A flail head rolls about a thick pin that turns in a housing on the carrier. Something has to keep the housing from sliding off the pin's end.

Datum: the pin's end face, on its axis.

- Pin: 90 mm in diameter, with an M20 thread in its end. The bolt's head is 30 mm across flats.
- Housing: its end face lies 0.3 mm behind the datum and runs from 106 to 126 mm in diameter inside its chamfers. It turns 13° each way.
- When tools are changed, the retainer passes through a 134 mm hole.
- A cross tube lies 19.7 mm beyond the datum, from 30 mm below the axis downward.
- Load: 21 kN along the axis, when the head is caught and the carrier backs away.
- Wet, dirty surroundings.
- 250 a year.

A plain disc under the M20 bolt is enough, laser-cut from S355 and zinc-plated. It is 116 mm across, which overlaps the housing's face by 5 mm all round and still passes the 134 mm hole with 9 mm to spare on each side.

Thickness follows from the 21 kN. The housing pushes near the rim and the bolt's head holds the middle. Across a diameter the moment is 21,000 × (55.5 - 15) / π = 271 N m. The section there is 94 mm wide once the 22 mm hole is taken off. At 8 mm that gives an average of 270 MPa, under the yield of 355; at 6 mm it would be about 480, and the disc would dish.

The bolt clamps the disc to the pin's end, so the 0.3 mm gap to the housing remains and the head can roll freely. About 12 mm stays free to the cross tube.

The model, in CadQuery:

```python
"""Roll washer."""

import cadquery as cq

CLEAR = {3: 3.4, 4: 4.5, 5: 5.5, 6: 6.6, 8: 9, 10: 11, 12: 13.5, 14: 15.5, 16: 17.5, 20: 22}  # ISO 273, medium
ROLL_HOUSING = 128


def make_roll_washer():
    return (
        cq.Workplane("XY")
        .circle(ROLL_HOUSING / 2 - 6)
        .circle(CLEAR[20] / 2)
        .extrude(8)
    )


result = make_roll_washer()
```
